Two plates inside a robot's base, a shelf and the deck above it, need a support near each front corner.

- The shelf's top and the deck's underside are 95 mm apart.
- The two supports stand 372 mm apart across the robot.
- Both plates have a 5.5 mm hole at each place. The shelf is 5 mm thick and the deck 8 mm.
- The deck carries a lamp tower. A sideways push of 100 N on its head, 1.2 m above the deck, must be held by these two supports alone, in push and in pull.
- The space is dry and closed, with cables near by, so no sharp edges.
- 400 a year.

The push makes 100 N × 1.2 m = 120 N m. Over 372 mm that is about 320 N, pressing on one post and pulling on the other. So the joint must hold both ways, which a screw into each end does.

I take 12 mm round aluminium bar, faced to 95 mm. Each end has an M5 thread 15 mm deep, drilled 2.4 mm deeper for the tap. A 20 mm screw through the deck then finds 12 mm of thread, and a 16 mm one through the shelf finds 11 mm.

Round the thread 93 mm² of metal is left, so 320 N gives 3.4 MPa. The diameter is set by the thread and a decent seat on the plates, not by strength. A round bar has no corners to rub a cable, and needs only a lathe.

The part in CadQuery (millimetres):

```python
"""Deck post."""

import cadquery as cq

PITCH = {3: 0.5, 4: 0.7, 5: 0.8, 6: 1, 8: 1.25}  # ISO metric coarse
SHELF_Z = 222
SHELF_T = 5
DECK_Z = 322
SHELF_TOP = SHELF_Z + SHELF_T
POST_D = 12


def rod(diameter, start, end):
    """A cylinder along z."""
    return cq.Workplane("XY", origin=(0, 0, start)).circle(diameter / 2).extrude(end - start)


def tapped(d, depth):
    """A blind thread down from z = 0, drilled three pitches deeper."""
    drill = rod(round(d - PITCH[d], 1), -depth - 3 * PITCH[d], 0)
    return rod(d, -depth, 0).union(drill)


length = DECK_Z - SHELF_TOP

thread = tapped(5, 15)
result = (
    rod(POST_D, 0, length)
    .cut(thread.translate((0, 0, length)))
    .cut(thread.rotate((0, 0, 0), (1, 0, 0), 180))
)
```
